- Keeps a 54 g battery from creeping on its plastic tray in a small drone that collides all the time.
- Datum: on the tray's flat underside, midway between its four screws.
- Two side walls stand 22.2 mm apart there, with R0.75 at their roots; they are 7 mm deep.
- A front stop, 9 mm deep, stands 23 mm ahead of the datum. A strap slot begins 27 mm behind it.
- The pack, 22 mm wide and 50 mm long, is pulled against the pad by two straps and must still be held by the walls and the stop.
- Packs are swapped several times a day, at up to 35 °C.
- Needed: 5,000 a year, put in place by hand.

Friction and a little give are all that is asked, so a flat piece of EPDM rubber will do. It is soft enough for the straps to press the pack into it, and it withstands wear and warmth.

The width is 20 mm. Between the rounded roots of the side walls the floor is flat for 20.7 mm, so the pad lies down fully with 0.35 mm to spare on each side. A length of 32 mm supports most of the pack and stays clear of the front stop and the strap slot.

Thickness is a trade: each millimetre lifts the pack out of its walls. At 2 mm, the side walls still hold 5 mm of the pack and the front stop 7 mm.

The sheet comes with an adhesive back, so fitting means peeling and pressing. A steel-rule die cuts the outline in one stroke and is cheap enough for 5,000 a year. The R2 corners are less likely to peel than sharp ones.

The model, in build123d:

```python
"""Grip pad, as it lies under the tray: z = 0 is its face toward the pack, and the tray's underside is at z = 2."""

from build123d import *

PAD_W, PAD_L, PAD_T, PAD_CORNER = 20, 32, 2, 2

with BuildPart() as pad:
    with BuildSketch():
        RectangleRounded(PAD_W, PAD_L, PAD_CORNER)
    extrude(amount=PAD_T)

result = pad.part
```
